- Holds the hydraulic oil of a reach truck: at least 24 litres, of which the lift rams draw 8.5.
- Datum: on the deck, at the middle of the tank's place along the bulkhead it leans against.
- Room: 160 deep from the bulkhead, where the pump motor begins; 232 to the near side and 256 to the far side; 520 high.
- Pump inlet: faces the tank 28 to the far side and 90 up; a straight hose joins them.
- Fittings, each in a rubber bush with a 4 mm wall: return filter 70 across and filler 40, both from above; suction strainer 28; drain spigot 12, low down on the side away from the bulkhead.
- A steel strap, 40 wide, holds it 310 up.
- Indoors, with vibration from the pump. 300 a year, and little money for tools.

A closed, narrow body in a tight slot suits rotation moulding: the mould is cheap, no core is needed, and HDPE stands the oil. The tank is 152 x 440 x 470 with 5 mm walls and 25 mm radii, and holds about 27 litres. The rams' 8.5 litres lower the oil by about 140 mm, so the suction opening at 90 stays well covered.

Large flat walls would bulge. Two grooves, 7 mm deep, run across each broad face at 165 and 365. They stiffen it and leave a flat band between them for the strap at 310.

Openings are cut after moulding, each 8 mm wider than its fitting to take the bush: 78 and 48 in the top, 36 for suction and 20 for the drain. The suction hole lies straight opposite the pump. The drain is 40 up, just above the bottom radius.

The part in CadQuery (millimetres):

```python
"""Oil tank. The origin is on the deck at the middle of the tank's depth; the bulkhead lies at x = 76, and y runs to the far side."""

import cadquery as cq

PUMP_AT = (235, 385)
TANK_L, TANK_W, TANK_H, TANK_R, TANK_WALL, TANK_Y = 152, 440, 470, 25, 5, 357
FILTER_AT, FILLER_AT, SUCTION_AT, DRAIN_AT = (75, 70), (165, 40), (PUMP_AT[1] - TANK_Y, 28, 90), (48, 12, 40)  # y and size of the fittings; the last two's height
TANK_SEAL = 4  # wall of the rubber bush in each opening
TANK_BEADS, BEAD_R, BEAD_DEPTH = (165, 365), 30, 7
SIDES = (-1, 1)  # near, far


def tank_body(wall):
    beads = (
        cq.Workplane("XZ")
        .pushPoints([(s * (TANK_L / 2 + BEAD_R - BEAD_DEPTH), z) for s in SIDES for z in TANK_BEADS])
        .circle(BEAD_R + wall)
        .extrude(TANK_W, both=True)
    )
    return (
        cq.Workplane("XY", origin=(0, 0, wall))
        .box(TANK_L - 2 * wall, TANK_W - 2 * wall, TANK_H - 2 * wall, centered=(True, True, False))
        .edges()
        .fillet(TANK_R - wall)
        .cut(beads)
    )


def make_oil_tank():
    tank = tank_body(0).cut(tank_body(TANK_WALL))
    for y, d in (FILTER_AT, FILLER_AT):
        tank = tank.cut(
            cq.Workplane("XY", origin=(0, y, TANK_H)).circle(d / 2 + TANK_SEAL).extrude(-TANK_WALL)
        )
    for y, d, z in (SUCTION_AT, DRAIN_AT):
        tank = tank.cut(
            cq.Workplane("YZ", origin=(-TANK_L / 2, y, z)).circle(d / 2 + TANK_SEAL).extrude(TANK_WALL)
        )
    return tank


result = make_oil_tank()
```
